A referee must be able to slap the stop button of a soccer robot, and the main switch sits beside it. This part holds both on the robot's rear mast strut, a 15 mm square bar. Taking the strut's centre line as datum, two M3 threads lie on it, 12 mm apart. Both switches need 12 mm panel holes, have 15 mm bezels and nuts 15 mm across flats, and reach 15 mm back from their bezels, so they must pass beside the strut. The stop button's cap is 16 mm across, the other 12 mm. A slap may reach 100 N. Five robots a year, used indoors.

The switches are as deep as the strut, so they can't sit on it. The panel reaches out to one side instead and holds them 22 mm from the strut's centre line, where the nuts clear the strut by more than 5 mm. One above the other at 22 mm spacing, the caps stay 8 mm apart, so a slap on one is less likely to hit both.

That makes a flat plate of 42 by 44 mm, with one edge flush with the strut's far side. A 100 N slap acts 14.5 mm outside the strut's edge and gives 1.45 N m. Across 44 mm of 2 mm sheet this is about 50 MPa, well within 5052-H32.

The switch holes are 12.4 mm for an easy fit, and the screw holes 3.4 mm. Everything is cut by laser in one go; 4 mm corners and tumbling leave nothing sharp near a hand.

The part in FreeCAD (millimetres):

```python
"""Switch panel."""

import FreeCAD as App
import Part
from FreeCAD import Vector

CLEAR = {3: 3.4, 4: 4.5, 5: 5.5, 6: 6.6}
STRUT = 15
PANEL, PANEL_SCREWS = (42, 44, 2), [(0, 6), (0, -6)]  # width, height and thickness; screws on the strut's centre line
STOP_AT = (-22, -11)
MAIN_SWITCH_AT = (-22, 11)
BUTTON_D = 12

width, height, thickness = PANEL
panel = Part.makeBox(width, height, thickness, Vector(STRUT / 2 - width, -height / 2, 0))
corners = [e for e in panel.Edges if abs(e.BoundBox.ZLength - thickness) < 0.01]
panel = panel.makeFillet(4, corners)

holes = [Part.makeCylinder(BUTTON_D / 2 + 0.2, thickness, Vector(x, y, 0)) for x, y in (STOP_AT, MAIN_SWITCH_AT)]
holes += [Part.makeCylinder(CLEAR[3] / 2, thickness, Vector(x, y, 0)) for x, y in PANEL_SCREWS]

result = panel.cut(holes)
Part.show(result)
```
